This is the lid of a rack instrument, and service staff take it off rearward with one screw. We build 2,000 a year.

Heights are from mid-case, lengths from the front plate's back:
- Side grooves run from 52.7 to 54.1 high. Their floors are 96 apart, the lips above 90 and the shelves below 88.
- The rear plate spans 214 to 215.9 and is 52 high. It has an M3 thread on the centre line at 49.5.
- On the plate's outside, 5.6 mm screw heads sit at ±44 from the centre line, 49.5 high. A connector flange reaches up to 43.5.

Someone may press anywhere on the lid with 30 N; live pins stand 22 mm below it. The lid must be earthed through its screw. It is wiped with a damp cloth, indoors.

A flat sheet with one bent flange does the job: the grooves hold both long edges and the flange takes the screw. It is turret punched from 0.91 mm 5052-H32, bent at a radius of one thickness and painted, with a bare patch under the screw for the earth.

The sheet has 0.5 mm of play in the groove's height. At 94.6 mm wide it has 0.7 mm at each side, and pushed fully over it still laps the far lip by 1.6 mm. It stops 0.3 mm short of the front plate.

The flange is 78 mm wide, 2.2 mm clear of the screw heads at each side. It hangs down to 46.6 mm, 3.1 mm above the connector's flange. Its 3.4 mm hole meets the thread. The hole's edge is only 0.8 mm from the bend, and a punched hole needs about two thicknesses, 1.8 mm, to stay round, so this one must be drilled after bending.

Pressed with 30 N in the middle, the lid sags about 0.185 × 30 × 88² / (70,000 × 0.91³) = 0.8 mm. At the front edge, which nothing carries, the factor is about 0.64 instead of 0.185 and the lid sags 2.8 mm, still far from the pins.

The part in OpenSCAD (millimetres):

```openscad
// Top cover, drawn upside down: x runs rearward from the front plate's back,
// z runs down from the lid's top face, which lies 53.8 above mid-case.

$fn = 96;
eps = 0.01;

M3_CLEAR = 3.4;
CASE_L = 214;
PORT_Z = 49.5;
REAR_T = 1.9;
COVER_W = 94.6;
COVER_T = 0.91;
COVER_Z = 53.8;
COVER_GAP = 0.3;
FLANGE_W = 78;
FLANGE_H = 7.2;

COVER_END = CASE_L + REAR_T + COVER_T;

// A rectangle between limits.
module patch(x0, x1, y0, y1) {
    translate([x0, y0]) square([x1 - x0, y1 - y0]);
}

function arc(c, r, a0, a1, n = 24) =
    [for (i = [0:n]) let (a = a0 + (a1 - a0) * i / n) c + r * [cos(a), sin(a)]];

// Section of a flange bent up at a radius of one thickness, from the start of its bend.
module bent_edge(outside, high, t) {
    c = [outside - 2 * t, 2 * t];
    polygon(concat(
        [[c.x - eps, 0]],
        arc(c, 2 * t, -90, 0),
        [[outside, high], [outside - t, high]],
        arc(c, t, 0, -90),
        [[c.x - eps, t]]
    ));
}

module cover() {
    difference() {
        union() {
            linear_extrude(COVER_T) {
                patch(COVER_GAP, CASE_L, -COVER_W / 2, COVER_W / 2);
                patch(CASE_L - eps, COVER_END - 2 * COVER_T, -FLANGE_W / 2, FLANGE_W / 2);
            }
            rotate([90, 0, 0])
                linear_extrude(FLANGE_W, center = true)
                    bent_edge(COVER_END, FLANGE_H, COVER_T);
        }
        translate([COVER_END + eps, 0, COVER_Z - PORT_Z])
            rotate([0, -90, 0])
                cylinder(d = M3_CLEAR, h = 2 * COVER_T + eps);
    }
}

cover();
```
